Work is clamped to this table, which turns, tilts to vertical and passes the welding current to a brush. Depths are from the work face.

- Work face: at least 500 mm across, for M12 clamps.
- Load: 500 kg level or 250 kg vertical, its centre up to 150 mm from the axis and from the face.
- Spindle flange: 195 mm across, 66 mm down, with a 50 mm spigot 15 mm high and six M12 threads on a 150 mm circle. A ring weld on it, 86 mm across, may stand proud.
- Brush: presses upward 37 mm down, at radius 261 mm, 25 mm wide radially. It carries 120 A and needs an unbroken track.
- Two M12 eye bolts, 150 mm apart in the face, lift the 220 kg machine.
- Mass: at most 55 kg.
- 300 a year, among spatter and grinding dust.

A solid disc 66 mm deep would weigh π × 275² × 66 × 7.2 × 10⁻⁶ = 113 kg. Sand-cast grey iron puts metal only where it works, in one piece: a hub, an 18 mm web, a rim and four ribs. That is about 6.7 million mm³, or 48 kg.

- The brush's outer edge runs at about 274 mm radius, so the table is 550 mm across. The rim's machined underside is the track.
- Four 14 mm slots for M12 clamps end at radius 230 mm, inside the rim, so they never cut the track. The ribs run midway between them, from 32 mm deep at the hub to 12 mm at the rim, as the bending moment falls.
- The hub is hollowed 96 mm wide and 3 mm deep. Otherwise it could rock on the flange's weld.
- The six screw heads are sunk 20 mm, 8 mm below the work.
- Shallow rings at 50 mm steps of radius help to centre the work.

The model, in CadQuery:

```python
"""Table."""

import math

import cadquery as cq

CLEAR = {3: 3.4, 4: 4.5, 5: 5.5, 6: 6.6, 8: 9, 10: 11, 12: 13.5, 16: 17.5}  # ISO 273 medium
TABLE_D, TABLE_TOP, TABLE_EDGE, RIM_H, RIM_W = 550, 660, 1, 37, 33
TABLE_WEB = 18
HUB_D = 195
HUB_BOTTOM = 594
BEAD_RELIEF_D, BEAD_RELIEF = 96, 3  # the table's hub stands clear of the weld
RIB_W, RIB_AT_HUB, RIB_AT_RIM, CAST_FILLET = 18, 610, 630, 5
SLOT_W, SLOT_FROM, SLOT_TO = 14, 115, 230  # for M12 clamps
SPIGOT_D = 50
TABLE_CIRCLE = 150
TABLE_SINK_D = 20
TABLE_SCREW_SEAT = 640
TABLE_EYE_L = 26

CENTRING_RINGS = range(100, 251, 50)
TABLE_EYES = [(s * TABLE_CIRCLE / 2, 0) for s in (-1, 1)]  # M12 for the two eye bolts that lift the machine


def table_casting():
    """Hub, web, rim and ribs; z = 0 is the hub's machined face."""
    r, top = TABLE_D / 2, TABLE_TOP - HUB_BOTTOM
    web, rim = top - TABLE_WEB, top - RIM_H
    start = cq.Vector(HUB_D / 2 - 2, 0, RIB_AT_HUB - HUB_BOTTOM)
    end = cq.Vector(r - RIM_W + 5, 0, RIB_AT_RIM - HUB_BOTTOM)
    w, h = RIB_W / 2, web + 1 - start.z
    section = (
        cq.Sketch()
        .polygon([(-w, 0), (w, 0), (w + 1, h), (-w - 1, h), (-w, 0)])  # with draft
        .vertices("<Y")
        .fillet(2)
    )
    rib = (
        cq.Workplane(cq.Plane(origin=start, xDir=(0, 1, 0), normal=end - start))
        .placeSketch(section)
        .extrude((end - start).Length)
        .intersect(cq.Workplane("XY").box(2 * r, 2 * r, web + TABLE_WEB / 2, centered=(True, True, False)))
    )
    body = (
        cq.Workplane("XZ")
        .polyline([(0, 0), (HUB_D / 2, 0), (HUB_D / 2 + 3, web), (r - RIM_W - 1, web),
                   (r - RIM_W, rim), (r, rim), (r, top), (0, top)])
        .close()
        .revolve(360, (0, 0, 0), (0, 1, 0))
    )
    for k in range(4):
        body = body.union(rib.rotate((0, 0, 0), (0, 0, 1), 90 * k))

    def inner_corner(edge):
        """Where the ribs, hub, web and rim meet."""
        at = edge.positionAt(0.5)
        radius = math.hypot(at.x, at.y)
        at_hub = radius < HUB_D / 2 + 4.5 and start.z - 1 < at.z < web + 1
        at_web_or_rim = radius < r - RIM_W + 3 and end.z - 1 < at.z < web + 1
        return at_hub or at_web_or_rim

    return body.edges().filter(inner_corner).fillet(CAST_FILLET)


bore, top, c = SPIGOT_D / 2, TABLE_TOP - HUB_BOTTOM, TABLE_EDGE
top_plane = cq.Workplane("XY", origin=(0, 0, top))

table = table_casting().edges(cq.selectors.RadiusNthSelector(-1)).chamfer(c)
table = table.cut(cq.Workplane("XY").circle(BEAD_RELIEF_D / 2).extrude(BEAD_RELIEF))
table = table.cut(
    cq.Workplane("XZ")
    .polyline([(0, BEAD_RELIEF), (bore + c, BEAD_RELIEF), (bore, BEAD_RELIEF + c),
               (bore, top - c), (bore + c, top), (0, top)])
    .close()
    .revolve(360, (0, 0, 0), (0, 1, 0))
)
table = table.copyWorkplane(top_plane).pushPoints(TABLE_EYES).hole(12, TABLE_EYE_L)
table = table.cut(
    cq.Workplane("XY", origin=(0, 0, top))
    .polarArray((SLOT_FROM + SLOT_TO) / 2, 45, 360, 4)
    .slot2D(SLOT_TO - SLOT_FROM, SLOT_W)
    .extrude(-RIM_H)
)
for radius in CENTRING_RINGS:
    table = table.cut(
        cq.Workplane("XY", origin=(0, 0, top)).circle(radius + 0.75).circle(radius - 0.75).extrude(-0.5)
    )
table = (
    table.copyWorkplane(top_plane)
    .polarArray(TABLE_CIRCLE / 2, 30, 360, 6)
    .cboreHole(CLEAR[12], TABLE_SINK_D, TABLE_TOP - TABLE_SCREW_SEAT)
)

result = table
```
